In a prosthetic knee, a damper's rod pushes on a forked crank. This pin joins the two. Positions are along the pin from the fork's middle.

- Fork: two cheeks of high-strength aluminium, each from 5.2 to 12 mm. Their holes can be made to suit the pin, up to 9 mm.
- Rod's eye: 10 mm wide, with a lined bush of 8 mm bore that rocks on the pin.
- Load: 8.1 kN across the pin at worst, in double shear; far less at each step.
- Room: outside the cheeks a wall stands 6 mm from the pin's axis. The far end must not stand out.
- It goes in and comes out from one side, and must not work loose.
- Needed: 3,000 a year.

The bush sets the shank at 8 mm; I turn it to 7.98. Shear is only 8,140 / (2 x 50) = 81 MPa. Bending decides: with the load spread over bush and cheeks, 4,070 N x 6.1 mm / 49.9 mm³ = 498 MPa. So I use 42CrMo4 bar, already quenched and tempered to a yield of about 750 MPa, and blacken it.

A usual bolt has its thread at the tip, which would put the thread in the far cheek. Here an M9 x 0.75 thread lies directly under the head, in the near cheek, and ends 0.1 mm before the cheek's inner face. The full shank therefore lies in both shear planes and in the far cheek, and passes through the thread's hole on the way in.

The head is 10.5 mm across, which clears the wall by 0.7 mm, and has a 4 mm hexagon socket. The shank is 24 mm long and ends flush with the far cheek. Adhesive locks the thread.

The part in OpenSCAD (millimetres):

```openscad
// Clevis bolt. z runs from the head's bearing face toward the tip; that face lies on the near cheek, 12 mm from the fork's middle.

$fn = 96;
eps = 0.01;

RELIEF = 1.2;  // width of the groove at the end of a turned thread
FORK_IN = 5.2;
FORK_OUT = 12;
CLEVIS_HEAD = 10.5;
PIN_D = 8;
CLEVIS_THREAD = 9;
CLEVIS_THREAD_END = FORK_OUT - FORK_IN - 0.1;

r = PIN_D / 2 - 0.01;
head = CLEVIS_HEAD / 2;
thread = CLEVIS_THREAD / 2;
length = 2 * FORK_OUT;

// Fillet between the thread's end chamfer and the pin
fillet_r = 0.4;
turn = atan((thread - r) / 0.6);
fillet_z = CLEVIS_THREAD_END + fillet_r * tan(turn / 2);
fillet_steps = 12;


module hole(d, depth) {
    translate([0, 0, -eps])
        rotate(180 / $fn)
            cylinder(d = d, h = depth + eps);
}


module key_socket(af, depth) {
    translate([0, 0, -eps])
        cylinder(d = af / cos(30), h = depth + eps, $fn = 6);
}


// Revolves a half section of [radius, z] about z.
module turned(points) {
    rotate_extrude()
        polygon(points);
}


difference() {
    turned(concat(
        [[0, -2.6], [head - 0.5, -2.6], [head, -2.1], [head, 0], [r, 0], [r, RELIEF],
         [thread, RELIEF], [thread, CLEVIS_THREAD_END - 0.6]],
        [for (i = [0 : fillet_steps])
            let (a = 180 + turn * (1 - i / fillet_steps))
            [r + fillet_r + fillet_r * cos(a), fillet_z + fillet_r * sin(a)]],
        [[r, length - 0.6], [r - 0.6, length], [0, length]]
    ));
    translate([0, 0, -2.6]) {
        key_socket(4, 2.5);
        hole(4, 3);
    }
}
```
